- Joins a blast wheel to its motor's shaft, at 2,930 rpm; 49 N m rated, 110 N m peak. 20 a year.
- Datum: the shaft's shoulder. The shaft is 42 mm across and 110 long, with a key 12 × 8.
- The hub sits on a disc whose face is 29 mm from the datum. The wheel's flat disc, bore 42, lies on the hub's far end at 102 mm. A central screw clamps the stack.
- Two 8 mm dowels, 62 mm apart across the axis, are pressed 14 mm into the hub and drive the wheel.
- The housing's floor, from 81 to 89 mm, has an 83 mm hole. On it lies a fixed ring, bore 116, up to 99 mm.
- Steel shot slides down that floor and must be kept off the hole without any rubbing seal.

Between its two seats the hub is 73 mm long, so the wheel's disc still slips 8 mm over the shaft's end and centres there. The body is 80 mm across and passes the floor with 1.5 mm all round.

Above the floor it widens to a flange of 110 mm, 10 mm thick. The flange roofs the hole and turns inside the fixed ring, 3 mm from it and 3 mm above the floor. Shot has to go round two corners to get out, and nothing rubs. The flange also gives the wheel a broad seat.

The dowels share the peak torque: 110 N m / 62 mm = 1.8 kN each, or 35 MPa in shear. Their holes are 15 mm deep, 1 mm more than the dowels enter.

C45 bar suits key and dowels without hardening. Body, flange and 42 mm bore are turned; the keyway runs right through so that it can be broached, and the dowel holes are drilled last and reamed to 8 H7, so that the dowels hold by their press fit.

The part in CadQuery (millimetres):

```python
"""Wheel hub. z = 0 is its seat on the disc, 29 mm from the shaft's shoulder; +z points to the wheel."""

from math import cos, radians, sin, tan
import cadquery as cq

KEY_W, KEY_H, KEY_DEPTH, KEY_SHAFT = 12, 8, 5, 42
DUCT_H = 110
DUCT_T = 8
NECK_L = 61
MOTOR_PLATE_T = 20
FLINGER_T = 3
FLINGER_Z = 26
MOTOR_H = -DUCT_H / 2 - DUCT_T - NECK_L - MOTOR_PLATE_T
DISC_T = 10
BLADE_H = 64
BLADES = 8
WHEEL_HUB_Z = FLINGER_Z + FLINGER_T
WHEEL_HUB_D, WHEEL_HUB_FLANGE, WHEEL_HUB_L = 80, 110, -MOTOR_H - BLADE_H / 2 - DISC_T - WHEEL_HUB_Z
DOWEL_R = 31
DOWEL_D = 8
DOWEL_DEPTH = 14


def polar(r, angle):
    return r * cos(radians(angle)), r * sin(radians(angle))


def revolved(points):
    """The round piece revolved about z from (radius, z) points."""
    return cq.Workplane("XZ").polyline(points).close().revolve(360, (0, 0, 0), (0, 1, 0))


def drilled(place, d, depth):
    """A blind hole from a place downward, with the drill's point."""
    point = d / 2 / tan(radians(59))
    return revolved([(0, 0), (d / 2, 0), (d / 2, -depth), (0, -depth - point)]).translate(place)


HUB_KEYWAY_TOP = KEY_SHAFT / 2 - KEY_DEPTH + KEY_H + 0.3
DOWELS = [polar(DOWEL_R, 90 + 180 / BLADES + 180 * i) for i in range(2)]

bore, r, flange, top = KEY_SHAFT / 2, WHEEL_HUB_D / 2, WHEEL_HUB_FLANGE / 2, WHEEL_HUB_L
part = revolved([(bore + 1, 0), (r - 1, 0), (r, 1), (r, top - 10), (flange, top - 10), (flange, top - 1), (flange - 1, top),
                 (bore + 1, top), (bore, top - 1), (bore, 1)])

# keyway toward +x
part = part.cut(cq.Workplane("XY").box(HUB_KEYWAY_TOP, KEY_W, top, centered=(False, True, False)))

for x, y in DOWELS:
    part = part.cut(drilled((x, y, top), DOWEL_D, DOWEL_DEPTH + 1))

result = part
```
